Behind a floor scrubber's suction chamber, a flexible wiping edge must leave the floor dry over at least 700 mm. It lies against a curved wall of 524 mm outer radius that spans 49° each side of the centreline. Six 5 mm pins stand out of the wall, 42 mm above the floor, at 10, 30 and 47° each side. A steel band of 528 mm inner radius, whose lower edge is 22 mm above the floor, is drawn tight round the outside. A plate closes the top at 59 mm. In work the edge is pressed down 3 mm and bends. Staff change it without tools, and machines run on wet, gritty floors. First fit alone takes 300 a year.

The wall and band leave a 4 mm gap, so the blade is 4 mm natural rubber. It is cut flat from sheet, about 900 mm long, and takes its curve when it is wrapped on. No mould is needed.

It is 59 mm high, from the plate to the floor. Below the band 22 mm hang free to bend. At its outer face it spans 2 × 528 × sin 49° = 797 mm.

Six slots hang it on the pins. They are 5.2 mm high, so the pins set the blade's height closely, and 24 mm long, so the rubber can shift along the wall as the band tightens. The end slots still have about 6 mm of rubber beyond them.

The slots are symmetrical about the middle. A worn blade can therefore be turned face about to use its second edge.

The model, in CadQuery:

```python
"""Rear blade, drawn as it lies on the wall: the floor is z = 0, the centre of the wall's arc is at x = 0, y = 238, and the rear is toward -y."""

import math

import cadquery as cq

BEAM_Z = 59  # underside of the beam's top plate
REAR_ARC = (238, 49)
REAR_LAYERS = (520, 524, 528, 530)
HOOK_ANGLE = 47
BLADE_Z = 42


def on_arc(centre, radius, angle):
    """A point on a squeegee arc, behind its centre."""
    a = math.radians(angle)
    return radius * math.sin(a), centre - radius * math.cos(a)


def arc_band(centre, start, end, r0, r1, height):
    """A part of a ring behind its centre, between two angles."""
    middle = (start + end) / 2
    return (
        cq.Workplane("XY")
        .moveTo(*on_arc(centre, r0, start))
        .threePointArc(on_arc(centre, r0, middle), on_arc(centre, r0, end))
        .lineTo(*on_arc(centre, r1, end))
        .threePointArc(on_arc(centre, r1, middle), on_arc(centre, r1, start))
        .close()
        .extrude(height)
    )


def oval(length, width, depth, centre, radius, angle, z):
    """A bar with round ends, pointing away from the centre of the arc."""
    a = math.radians(angle)
    plane = cq.Plane(
        origin=(*on_arc(centre, radius, angle), z),
        xDir=(math.cos(a), math.sin(a), 0),
        normal=(math.sin(a), -math.cos(a), 0),
    )
    return cq.Workplane(plane).slot2D(length, width).extrude(depth)


centre, end = REAR_ARC
radii = REAR_LAYERS[1:3]
slots = (HOOK_ANGLE, -HOOK_ANGLE, -30, -10, 10, 30)

piece = arc_band(centre, -end, end, *radii, BEAM_Z)
for angle in slots:
    piece = piece.cut(oval(24, 5.2, 14, centre, REAR_LAYERS[0], angle, BLADE_Z))

result = piece
```
